Two blowers hang from the roof of an outdoor hood, and their feet need holding so that they don't rock. Each weighs 5.4 kg and turns at up to 1,600 rpm. The same piece should take the lower wall screws and keep drips off the wiring box beneath it.

Measure from the hood's centre line, forward from its back plane and up from its lower edge:

- rear panel: inner face 2.42 forward, with 17 slots, 40 × 7, at 50.8 pitch, 132 up; 1/4 in lag screws pass through them
- nuts on that face from 177 up
- side walls: inner faces at ±456
- blower feet: rear faces 52.3 forward, M4 screws at ±105 and ±204, 160 up
- wiring box: top 120 up, reaching 48 forward with its screw heads

One per hood, 1,500 a year.

One bent strip can do all three jobs. Its back leg lies on the rear panel and repeats the 17 slots, so the lag screws clamp rail and panel together. A roof runs forward from the top of that leg, and a 20 mm lip turns down in front to meet the blowers' feet.

The rail spans the full 912 mm between the side walls, so its ends can be welded there as well as along the back. The roof, about 50 mm deep, lies flat against fore-and-aft rocking and is stiff in that direction.

Water runs forward, because the roof falls 3°, and drips off the lip 4 mm beyond the wiring box. The back leg stops at about 175 mm, under the nuts.

I use 304, 1.52 mm thick, laser cut and bent on a brake with a 1.6 mm inside radius. Four 5.4 mm holes in the lip take clinch nuts for the foot screws.

The model, in CadQuery:

```python
"""Blower rail. Takes the lag screws and the blowers' feet, and roofs the junction box"""

from math import cos, radians, tan
import cadquery as cq

SIDES = (1, -1)
T, R = 1.21, 1.5
BEND = R + T
CLINCH_HOLE = 5.4
WIDTH = 914.4
HEIGHT = 457.2
INNER_X = WIDTH / 2 - T
WALL_HOLE = 7
STUD_PITCH = 406.4
WALL_SLOT, WALL_PITCH = (40, WALL_HOLE), STUD_PITCH / 8
WALL_RAIL_H, WALL_RAIL_Z = 28, 132
WALL_SLOTS = [(WALL_PITCH * i, WALL_RAIL_Z) for i in range(-8, 9)]
PLATE_T = 1.52
PLATE_R = 1.6
OUTLET_X = 88.5
OUTLET_Y = -130
OUTLET_W = 165
OUTLET_D = 153
FALL = 3
SCROLL_W = OUTLET_D
DROP = 150
SCROLL_IN = 160
FOOT_X, FOOT_Y, FOOT_EDGE = (-61, 38), -146, 8
AXIS_X, AXIS_Z = OUTLET_X - OUTLET_W / 2 + SCROLL_IN, HEIGHT - T - DROP
CHEEK_Z = SCROLL_W / 2 + T

wall, front = -2 * T, OUTLET_Y + CHEEK_Z
low, foot = WALL_RAIL_Z - WALL_RAIL_H / 2 + BEND, AXIS_Z + FOOT_Y
edge = foot + 1.5 * FOOT_EDGE

# The roof falls from the wall to the front
slope = tan(radians(FALL))
under = edge - PLATE_T / cos(radians(FALL))
back_wall, back_front = wall - PLATE_T, front + PLATE_T
outer = [(wall, edge + (wall - front) * slope), (front, edge)]
inner = [(back_front, under + PLATE_T * slope), (back_wall, under + (back_wall - front) * slope)]

part = (
    cq.Workplane("YZ")
    .polyline([(wall, low), *outer, (front, foot - FOOT_EDGE), (back_front, foot - FOOT_EDGE), *inner, (back_wall, low)])
    .close()
    .extrude(INNER_X, both=True)
)
for corners, radius in ((outer, PLATE_R + PLATE_T), (inner, PLATE_R)):
    for y, z in corners:
        part = part.edges(cq.selectors.NearestToPointSelector((0, y, z))).fillet(radius)

slots = (
    cq.Workplane("XZ", origin=(0, wall, 0))
    .pushPoints(WALL_SLOTS)
    .slot2D(*WALL_SLOT)
    .extrude(3 * T, both=True)
)
foot_holes = (
    cq.Workplane("XZ", origin=(0, front, 0))
    .pushPoints([(s * (AXIS_X + x), foot) for s in SIDES for x in FOOT_X])
    .circle(CLINCH_HOLE / 2)
    .extrude(3 * T, both=True)
)

result = part.cut(slots).cut(foot_holes)
```
